Each of a toy quadcopter's four hollow legs ends in a foot that meets the floor first. Heights are from the floor, in mm.

- The leg's end face is at 3.6 and is 5.8 across.
- A hole 3.2 across runs through the leg's floor, which is 0.95 thick.
- Above that floor the leg is hollow, 4.4 across at the bottom and wider above. It is free up to height 10, where motor wires begin.
- The foot is fitted from below, by hand, and must stay on through flying and parcels.
- The worst landing puts 14 N on one foot. It should soften the blow and not scratch a table.
- 400,000 a year.

A soft foot can be its own fastener, so I mould it in TPE in one piece.

The part outside the leg is a ball of 2.65 mm radius. It meets the floor the same way at a moderate tilt, and its flat shoulder passes the 14 N into the leg's end face.

The stem fills the 3.2 mm hole. Just above the leg's floor it steps out by 0.5 mm all round to form a barb, 4.2 mm across in the 4.4 mm hollow. From there it tapers to a tip at height 8.6, which finds the hole and squeezes the barb through.

Ball and barb are both wider than the stem between them, so the mould parts through the axis. The gate is at the stem's tip, where the leg hides its mark.

The part in build123d (millimetres):

```python
"""Foot."""

import math
from functools import cache
from build123d import *

WALL = 0.95
LEG_END = 3.6
FOOT_R, FOOT_STEM, FOOT_TOP = 2.65, 3.2, 8.6


@cache
def make_foot():
    """A soft ball; its barbed stem snaps through the leg's floor."""
    shoulder, barb = math.sqrt(FOOT_R ** 2 - (LEG_END - FOOT_R) ** 2), LEG_END + WALL
    with BuildPart() as foot:
        with BuildSketch(Plane.XZ):
            with BuildLine():
                TangentArc((0, 0), (shoulder, LEG_END), tangent=(1, 0))
                Polyline((shoulder, LEG_END), (FOOT_STEM / 2, LEG_END), (FOOT_STEM / 2, barb), (FOOT_STEM / 2 + 0.5, barb), (FOOT_STEM / 2 + 0.5, barb + 0.6),
                         (FOOT_STEM / 2 - 0.3, FOOT_TOP), (0, FOOT_TOP), (0, 0))
            make_face()
        revolve(axis=Axis.Z)
    return foot.part


result = make_foot()
```
